Four lugs let a crane lift an empty transfer cart of about 4 t. Each is welded to the outer face of a side skirt and to the underside of a rail that juts out 70 mm from that face; a crosswise rib stands behind the skirt at the same station. Slings come from a spreader beam and lead outward past the deck's edge, at 45 degrees from the vertical. With the centre of gravity nearer the rear pair, and one rear lug taking that pair's whole share, the vertical force is 28 kN and the pull 40 kN. Nothing may reach past the deck's edge, 75 mm out from the skirt. At 60 carts a year, 240 lugs are made.

The pull lies in one crosswise plane, so a single flat plate in that plane is enough, laser cut from 20 mm S355.

- Eye: a 40 mm hole for a shackle pin, in a rim of 40 mm radius. The section beside the hole is 2 x 20 x 20 = 800 mm2, so 40 kN gives 50 MPa. A 22 mm pin bears on 22 x 20 mm, at 91 MPa.
- Place of the eye: 34 mm out from the skirt and 54 below the rail. The rim then ends at 74 mm, just inside the deck's edge. The pull passes 13 mm outside the rail's lower edge, room for a shackle 19 mm thick but not for steeper slings.
- Root: the plate runs 125 mm down the skirt and 34 mm along the rail. The long vertical weld takes the outward pull and the moment, and the rib behind it leads the force into the frame.

Straight edges run tangent from the rim to the root, so there is no notch where the stress flows.

The model, in build123d:

```python
"""Lifting lug."""

import math
from build123d import *

BASE = (Align.CENTER, Align.CENTER, Align.MIN)
TOP = (Align.CENTER, Align.CENTER, Align.MAX)
LUG_T = 20
LUG_H = 125
LUG_EYE = (34, -54)
LUG_R = 40
LUG_HOLE = 40


def eye_outline(circles, corners=()):
    """The taut outline round circles (x, y, radius) and corners, given counter-clockwise."""
    nodes = [(Vector(x, y), r) for x, y, r in circles] + [(Vector(x, y), 0) for x, y in corners]
    touches = []
    for (a, ra), (b, rb) in zip(nodes, nodes[1:] + nodes[:1]):
        way, lean = (b - a).normalized(), (ra - rb) / (b - a).length
        out = way * lean + Vector(way.Y, -way.X) * math.sqrt(1 - lean**2)
        touches.append((a + out * ra, b + out * rb, (b + out * rb - a - out * ra).normalized()))
    with BuildSketch() as sketch:
        with BuildLine():
            for (start, end, way), (next_start, _, _) in zip(touches, touches[1:] + touches[:1]):
                Line(start, end)
                if (next_start - end).length > 1e-6:
                    TangentArc(end, next_start, tangent=way)
        make_face()
    return sketch.sketch


def drill(points, diameter, z=0, depth=None, way=1):
    """Holes along z at the points: through, or from z to a depth."""
    with Locations(*[(x, y, z) for x, y in points]):
        Cylinder(diameter / 2, depth or 2000, align=(Align.CENTER, Align.CENTER, Align.CENTER) if depth is None else BASE if way > 0 else TOP, mode=Mode.SUBTRACT)


with BuildPart() as part:
    extrude(eye_outline([(*LUG_EYE, LUG_R)], [(LUG_EYE[0], 0), (0, 0), (0, -LUG_H)]), LUG_T, dir=(0, 0, 1))
    drill([LUG_EYE], LUG_HOLE)

result = part.part
```
